A 20 kg car battery is lifted by one gloved hand on a polypropylene strap. The bare band is too thin to hold in comfort, so please design what the hand closes on.

The band is 19.2 mm wide and 1.5 thick. Three round-bottomed grooves, 0.25 deep and 4.8 apart, run along its top. Its crown is an arc of 250 mm radius over 20°, curving down to both sides; beyond it the band runs straight. The datum is the middle of the band's thickness at the top of the crown.

With the strap raised, the battery's flat top is 90.4 mm below the datum, and the hand needs 70 mm free. With it pushed down, that top is 12.4 below, and nothing may stand more than 5.6 above the datum. The pull can reach 600 N, upward. The part must not slip along the band or come off it. We need 500,000 a year.

This part has to spread the load of a thin band over the fingers, within 5.6 mm of height above the band's middle. I mould a soft TPE straight onto the strap, in a grade that bonds to polypropylene. It closes all round the band, so an upward pull squeezes it against the band and does not load the bond.

It covers the whole arc, 87 mm long. The section is a flat oblong with round ends, 29.5 × 8 mm in the middle and 26 × 7.5 at the ends. That puts 3.25 mm of TPE under the band at mid-length and 5 mm beside its edges. Lifting 200 N, the bare band would press the hand with 200 / (19.2 × 87) = 0.12 MPa; at about 28 mm wide the grip brings that to 0.08.

The top stands 4 mm above the datum, 1.6 inside the limit; a 12 mm thick grip would break it. The curved-down ends still leave 82 mm for the hand.

CAD program (CadQuery, mm):

```python
"""Grip. Z is measured up from the battery's base; the brief's datum is at x = y = 0, z = 264.4. The band runs along Y."""

import math
import cadquery as cq

DRAFT = 0.5
SLOPE = math.tan(math.radians(DRAFT))
STRAP_W, STRAP_DRAFT, TIP_Z, KNEE_Z, KNEE_R = 19.2, 5, 113, 222, 25
STRAP_Y, SPINE, RISE, CROWN_R = 145.6, 0.8, 10, 250  # SPINE: how far the band's underside lies inside the CROWN_R arc
THIN_T = 1.5
GROOVE_R, THIN_GROOVE_DEPTH, GROOVE_PITCH = 2, 0.25, 4.8
GRIP_ROWS = [(0, 29.5, 8), (5, 28.5, 8), (10, 26, 7.5)]  # degrees along the crown, width, thickness
KNEE_Y = STRAP_Y - (KNEE_Z - TIP_Z) * SLOPE - KNEE_R * math.cos(math.radians(DRAFT))
RAMP = (KNEE_Y - (CROWN_R - KNEE_R) * math.sin(math.radians(RISE))) / math.cos(math.radians(RISE))
CROWN_Z = KNEE_Z - KNEE_R * math.sin(math.radians(DRAFT)) + RAMP * math.sin(math.radians(RISE)) - (CROWN_R - KNEE_R) * math.cos(math.radians(RISE))
GRIP_R = CROWN_R + THIN_T / 2 - SPINE


def band_section(front, groove_depth):
    x, face = STRAP_W / 2, STRAP_W / 2 - front * math.tan(math.radians(STRAP_DRAFT))
    groove_y = front + GROOVE_R - groove_depth
    return (
        cq.Sketch()
        .polygon([(-x, -SPINE), (x, -SPINE), (x, 0), (face, front), (-face, front), (-x, 0), (-x, -SPINE)])
        .push([(k * GROOVE_PITCH, groove_y) for k in (-1, 0, 1)])
        .circle(GROOVE_R, mode="s")
        .reset()
    )


def make_crown_band():
    """The strap's run over the crown, long enough to pass through both ends of the grip."""
    return (
        cq.Workplane("XZ", origin=(0, 0, CROWN_Z + CROWN_R))
        .placeSketch(band_section(THIN_T - SPINE, THIN_GROOVE_DEPTH))
        .revolve(4 * RISE, (0, -CROWN_R, 0), (1, -CROWN_R, 0))
        .rotate((0, 0, CROWN_Z), (1, 0, CROWN_Z), -2 * RISE)
    )


def grip_section(angle, width, thickness):
    s, c = math.sin(math.radians(angle)), math.cos(math.radians(angle))
    plane = cq.Plane(origin=(0, -GRIP_R * s, CROWN_Z + GRIP_R * c), xDir=(1, 0, 0), normal=(0, -c, -s))
    return cq.Workplane(plane).slot2D(width, thickness).val()


rows = [(-a, w, t) for a, w, t in GRIP_ROWS[:0:-1]] + GRIP_ROWS
grip = cq.Workplane(obj=cq.Solid.makeLoft([grip_section(*row) for row in rows]))

result = grip.cut(make_crown_band())
```
